- Receives and clamps a microscope's viewing head on top of an attachment.
- Head: male ring dovetail, 52 mm at the shoulder, 14° a side, 7 mm deep, about 55.2 mm at its widest. Head and camera weigh 40 N.
- Seat, the height datum: a 73.06 mm round recess in the bridge, with a 27 mm light bore and M3 threads at 22 mm radius, at 30°, 150° and 270°.
- A top plate surrounds the socket up to 8.5 mm above the seat; the head must clear it.
- Clamping: one M4 round-pointed screw at 0.8 N m. Its key comes through a 5.5 mm hole at 270°, 62 mm from the optical axis and 1 mm above the seat, along a 12 mm wide channel.
- Centring play at the seat: 0.03 mm at most. Clear view: 20 mm at least.
- 200 a year.

The head must go in from above, be centred and be drawn down by a single screw. The socket is milled from 6061-T6, 73 mm across and 10 mm high, so the head sits 1.5 mm clear of the top plate.

Two 5 mm wide lugs at 45° and 135° carry the 14° flank. Elsewhere the bay is 64 mm wide. That lets the head's cone move 4.4 mm off centre, and it needs about 2.5 mm to pass the lugs.

At 0.8 N m the screw pushes with about 0.8 / (0.2 x 0.004) = 1,000 N. Each lug takes 1,000 / (2 x sin 45°) = 707 N, or 707 / (5 x 7) = 20 MPa. The flank turns about 250 N of the push downward, before friction.

The screw climbs inward at 9°, in line with the key hole. An 8 mm wide boss lengthens its thread from about 4.5 to 10.5 mm. The 2.5 mm floor has countersunk screws, which keep clear of the cone. The rim has a 4 mm notch at 100°.

The model, in build123d:

```python
"""Head socket. Female ring dovetail: the head's cone goes under two lugs, and a round-pointed screw on its flank opposite draws it down.

The model's zero is the seat, on the optical axis. KEY_Z, SOCKET_Z and CLAMP_Z count from the underside of the attachment's housing, 59.5 mm below the seat.
"""

from math import cos, radians, sin, tan
from build123d import *

KEY_Z = 60.5
INNER_R = 3.5
CONE_D = 52
CONE_ANGLE = 14
SOCKET_D, SOCKET_IN, SOCKET_BORE, SOCKET_SCREW_R = 73, 64, 27, 22
SOCKET_Z, SOCKET_FLOOR, SOCKET_H = 59.5, 2.5, 10
TAB_W, TAB_R, LUG_W, LUGS, NOTCH = 8, 42.5, 5, (45, 135), (100, 4, 4)
CLAMP_TILT = 9
CLAMP_D = 4
CLAMP_Z = KEY_Z + 62 * tan(radians(CLAMP_TILT))  # where the screw's axis meets the optical axis


def polar(r, angle, x=0):
    return x + r * cos(radians(angle)), r * sin(radians(angle))


SOCKET_SCREWS = [polar(SOCKET_SCREW_R, a) for a in (30, 150, 270)]
LOW = (Align.CENTER, Align.CENTER, Align.MIN)
HIGH = (Align.CENTER, Align.CENTER, Align.MAX)
CUT = Mode.SUBTRACT


def span(x0, x1, y0, y1, mode=Mode.ADD):
    with Locations((x0, y0)):
        Rectangle(x1 - x0, y1 - y0, align=Align.MIN, mode=mode)


def holes(plane, points, d, depth, sink=0):
    """Holes into the face that `plane` lies on; sink: the diameter of a 90 degree countersink."""
    with Locations(plane), Locations(*points):
        Cylinder(d / 2, depth, align=HIGH, mode=CUT)
        if sink:
            Cone(0, sink / 2, sink / 2, align=HIGH, mode=CUT)


def level(z):
    return Plane.XY.offset(z)


def prism(sketch, z0, z1, mode=Mode.ADD):
    extrude(level(z0) * sketch, z1 - z0, (0, 0, 1), mode=mode)


def socket_outline(play=0, reach=TAB_R):
    with BuildSketch() as outline:
        Circle(SOCKET_D / 2 + play)
        span(-TAB_W / 2 - play, TAB_W / 2 + play, -reach - play, 0)
        fillet(outline.vertices().filter_by(lambda v: -SOCKET_D / 2 - play < v.Y < -SOCKET_D / 4), 1.7 - play)
    return outline.sketch


with BuildSketch() as bay:
    Circle(SOCKET_IN / 2)
    for angle in LUGS:
        with Locations(Location((0, 0), angle)):
            span(0, SOCKET_D, -LUG_W / 2, LUG_W / 2, CUT)
    fillet(bay.vertices().filter_by(lambda v: v.Y > SOCKET_IN / 4), INNER_R)
depth = SOCKET_H - SOCKET_FLOOR
with BuildPart() as socket:
    prism(socket_outline(), 0, SOCKET_H)
    prism(bay.sketch, SOCKET_FLOOR, SOCKET_H, CUT)
    with Locations(level(SOCKET_FLOOR)):
        Cone(CONE_D / 2 + depth * tan(radians(CONE_ANGLE)), CONE_D / 2, depth, align=LOW, mode=CUT)
    with Locations(Location((*polar(SOCKET_D / 2, NOTCH[0]), SOCKET_H), NOTCH[0])):
        Box(SOCKET_D / 4, NOTCH[1], NOTCH[2] / 2, align=HIGH, mode=CUT)
    holes(level(SOCKET_FLOOR), [(0, 0)], SOCKET_BORE, SOCKET_FLOOR)
    holes(level(SOCKET_FLOOR), SOCKET_SCREWS, 3.4, SOCKET_FLOOR, 6)
    holes(Plane(Pos(0, 0, CLAMP_Z - SOCKET_Z) * Rot(90 + CLAMP_TILT, 0, 0)).offset(TAB_R + 2), [(0, 0)], CLAMP_D, 14)

result = socket.part
```
